A lift-out metal block at up to 100 °C stands on a heat plate inside a plastic housing. This part surrounds both, guides the block and keeps spills in. Origin at the centre of the plate's underside, z up, in mm.

- Plate: 78 × 47.5, z = 0 to 8. Block: same outline, z = 8 to 40, lower edge chamfered 0.8. Catch it 2 aside and centre it within 0.25.
- Housing: opening 86.2 × 54.7, z = 30.5 to 36; fitted from below to four bosses at (±25, ±32) that end at z = 24.5 and take 2.2 tapping screws. The housing softens near 100 °C.
- Lid: inside 86.6 × 55.1, its rim at z = 36; this part locates it.
- Sponge pad: 84 × 53.5, backed at z = -3, with its free top at z = 1 outside the plate. A spill must stop there.
- 3,000 a year.

PBT-GF30 stays stiff well above 100 °C, so it can stand next to the block where the housing's plastic can't. It is injection moulded, since the part is a thin-walled ring with ears, ribs and a skirt.

The bay is 78.8 × 48.3 mm at z = 8 and widens both ways from there, so that the mould parts at the block's seat. With a 0.6 mm lead-in and the block's own chamfer, it catches a block 2.1 mm aside. Eight tapered ribs then narrow the play to 0.2 mm a side.

The skirt runs down past the plate to z = -0.3 and presses the pad by 1.3 mm, which closes the cup against spills. The ears are 2.5 mm thick and lie under the housing's bosses, with 2.5 mm screw holes. The neck is 85.6 × 54.1 mm at its top. It stands 4 mm above the lid's seat, enough to keep the lid in place.

CAD program (FreeCAD, mm):

```python
"""Collar. Here the plate's underside lies at z = 30, not 0; x and y are as in the brief."""

import math

import FreeCAD as App
import Part
from FreeCAD import Vector

WALL = 2.5
LEAST_DRAFT = 0.6
LID_W = 91
LID_D = 59.5
LID_WALL = 2.2
LID_PLAY = 0.4
COLLAR_W, COLLAR_D, COLLAR_R = LID_W - 2 * (LID_WALL + LID_PLAY), LID_D - 2 * (LID_WALL + LID_PLAY), 1.5
BAY_PLAY, BAY_LEAD_IN, TOP_Z = 0.4, 0.6, 70
EAR_Z, EAR_W, EAR_X, EAR_Y, SKIRT_WALL, SKIRT_R = 52, 7, 25, 32, 2.7, 4.5
GUIDE_PLAY, GUIDE_R, GUIDE_INSET = 0.2, 1, 6  # ribs in the bay, which line the block up with the heat plate
BLOCK_W = 78
BLOCK_D = 47.5
BLOCK_R = 1
BLOCK_H = 32
PLATE_T = 8
HEATER_T = 0.3
BLOCK_Z = TOP_Z - BLOCK_H
PLATE_Z = BLOCK_Z - PLATE_T
SKIRT_Z = PLATE_Z - HEATER_T
SCREW_HOLE = 2.5
UP = Vector(0, 0, 1)
DOWN = Vector(0, 0, -1)
EARS = [(sx * EAR_X, sy * EAR_Y) for sx in (-1, 1) for sy in (-1, 1)]


def rounded_rectangle(w, d, r, z):
    """Wire of a rectangle with round corners, centred on the z axis."""
    x, y = w / 2 - r, d / 2 - r
    centres = [(x, y), (-x, y), (-x, -y), (x, -y)]
    arcs = [Part.makeCircle(r, Vector(cx, cy, z), UP, 90 * i, 90 * i + 90) for i, (cx, cy) in enumerate(centres)]
    edges = []
    for i, arc in enumerate(arcs):
        following = arcs[(i + 1) % 4]
        edges += [arc, Part.makeLine(arc.Vertexes[-1].Point, following.Vertexes[0].Point)]
    return Part.Wire(edges)


def drafted_block(w, d, r, z, end_z, draft):
    """Rounded block from z to end_z, which widens on the way if draft is positive."""
    grow = abs(end_z - z) * math.tan(math.radians(draft))
    start = rounded_rectangle(w, d, r, z)
    end = rounded_rectangle(w + 2 * grow, d + 2 * grow, r + grow, end_z)
    return Part.makeLoft([start, end], True, True)


bay_w, bay_d = BLOCK_W + 2 * BAY_PLAY, BLOCK_D + 2 * BAY_PLAY

collar = drafted_block(COLLAR_W - 0.2, COLLAR_D - 0.2, COLLAR_R, TOP_Z, EAR_Z, LEAST_DRAFT)
collar = collar.makeFillet(0.8, [e for e in collar.Edges if abs(e.CenterOfMass.z - TOP_Z) < 0.001])

ears = []  # ears
for x in (-EAR_X, EAR_X):
    r = EAR_W / 2
    slot = Part.Wire([
        Part.makeLine(Vector(x + r, -EAR_Y, EAR_Z), Vector(x + r, EAR_Y, EAR_Z)),
        Part.makeCircle(r, Vector(x, EAR_Y, EAR_Z), UP, 0, 180),
        Part.makeLine(Vector(x - r, EAR_Y, EAR_Z), Vector(x - r, -EAR_Y, EAR_Z)),
        Part.makeCircle(r, Vector(x, -EAR_Y, EAR_Z), UP, 180, 360),
    ])
    ears.append(Part.Face(slot).extrude(Vector(0, 0, WALL)))
holes = [Part.makeCylinder(SCREW_HOLE / 2, WALL + 2, Vector(x, y, EAR_Z - 1)) for x, y in EARS]
ears = [ear.cut(holes) for ear in ears]

# skirt round block and plate, down into the pad
skirt = drafted_block(bay_w + 2 * SKIRT_WALL, bay_d + 2 * SKIRT_WALL, SKIRT_R, EAR_Z, SKIRT_Z, -LEAST_DRAFT)
collar = collar.multiFuse(ears + [skirt]).removeSplitter()

for mouth, side in ((TOP_Z, -1), (SKIRT_Z, 0)):  # the bay opens both ways from the block's seat
    collar = collar.cut(drafted_block(bay_w, bay_d, BLOCK_R, BLOCK_Z, mouth, LEAST_DRAFT))
    rim = sorted(collar.Faces, key=lambda f: f.CenterOfMass.z)[side]
    inner = [w for w in rim.Wires if not w.isSame(rim.OuterWire)][0]
    collar = collar.makeChamfer(BAY_LEAD_IN, inner.Edges)

out, along = GUIDE_PLAY + GUIDE_R, -GUIDE_INSET
ribs = []
for dx, dy in ((out, along), (along, out)):  # guide ribs, two at each corner
    for sx in (-1, 1):
        for sy in (-1, 1):
            seat = Vector(sx * (BLOCK_W / 2 + dx), sy * (BLOCK_D / 2 + dy), BLOCK_Z)
            ribs.append(Part.makeCone(GUIDE_R, GUIDE_R / 2, 12, seat, UP))
            ribs.append(Part.makeCone(GUIDE_R, GUIDE_R / 2, 6, seat, DOWN))
collar = collar.multiFuse(ribs).removeSplitter()

result = collar
Part.show(result)
```
